- Mounts a belt-drive servo beside a tube in a drone's camera mount. The same part serves three axes.
- Datum: the axis of the 25 mm tube.
- Clamps slide along the tube to tension the belt. Each is 6.5 mm thick, with a flat top 14.5 mm above the axis and two M3 screws 32 mm apart across the tube. Their screw posts reach 19.3 mm from the axis.
- Servo: case 40 × 20 mm, ears with four holes on 49.5 × 10 mm. It reaches 29.5 mm below the top of its ears and 7.5 mm above.
- The belt runs parallel to the tube's plane, 30.5 mm above the axis, and pulls up to 105 N at stall.
- 900 a year.

The belt pulls well above the plate, so it tries to lean the servo over. Stiffness therefore sets the thickness: 5 mm is about 16 times as stiff as 2 mm of the same sheet. Phenolic laminate, routed flat, keeps it light and cheap.

Two clamps, 38 mm apart, hold it square to the tube. The servo's centre is 32 mm from the tube's axis, which leaves nearly 3 mm between its case and the clamps' screw posts. The case rises through a 40.6 × 20.6 mm opening, with its ears against the underside.

All eight holes are 4.2 mm, for nuts pressed into the top. Every screw then goes in from below, and nobody has to hold a nut near the belt. A window between the clamps saves weight.

The model, in build123d:

```python
"""Servo plate. Sits on two clamps, with the servo beside the tube.

The tube lies along x. z = 0 is the plate's underside, 14.5 mm above the tube's axis.
"""

from build123d import *

M3_CLEAR = 3.2
PRESS_NUT_HOLE = 4.2
EDGE = 4.5  # from a screw's centre to the plate's edge
CLAMP_PITCH = 32
SERVO_L = 40
SERVO_W = 20
SERVO_HOLES = (49.5, 10)
SERVO_SIDE, SERVO_CLAMP_SPAN = 32, 38
SERVO_PLATE_T = 5  # it carries the belt's overhung pull


def grid(dx, dy, at=(0, 0)):
    """The corners of a rectangle."""
    return [(at[0] + i * dx / 2, at[1] + j * dy / 2) for i in (-1, 1) for j in (-1, 1)]


def holes(points, d=M3_CLEAR):
    """Round holes in the open sketch."""
    with Locations(*points):
        Circle(d / 2, mode=Mode.SUBTRACT)


def rounded(points, radius):
    """A polygon with round corners, as a sketch."""
    if sum(a[0] * b[1] - b[0] * a[1] for a, b in zip(points, points[1:] + points[:1])) < 0:
        points = points[::-1]
    with BuildSketch(mode=Mode.PRIVATE) as outline:
        Polygon(*points, align=None)
        fillet(outline.vertices(), radius)
    return outline.sketch


SERVO_SCREWS = grid(*SERVO_HOLES, at=(0, -SERVO_SIDE))
SERVO_CLAMP_SCREWS = grid(SERVO_CLAMP_SPAN, CLAMP_PITCH)

x, y = SERVO_CLAMP_SPAN / 2 + EDGE, CLAMP_PITCH / 2 + EDGE
ear, low = SERVO_HOLES[0] / 2 + EDGE, -SERVO_SIDE - SERVO_W / 2 - 4
outline = rounded([(x, y), (-x, y), (-x, -10), (-ear, -y), (-ear, low), (ear, low), (ear, -y), (x, -10)], 4)
with BuildPart() as part:
    with BuildSketch():
        add(outline)
        RectangleRounded(28, 26, 5, mode=Mode.SUBTRACT)
        with Locations((0, -SERVO_SIDE)):
            RectangleRounded(SERVO_L + 0.6, SERVO_W + 0.6, 1.5, mode=Mode.SUBTRACT)
        holes(SERVO_CLAMP_SCREWS + SERVO_SCREWS, PRESS_NUT_HOLE)
    extrude(amount=SERVO_PLATE_T)

result = part.part
```
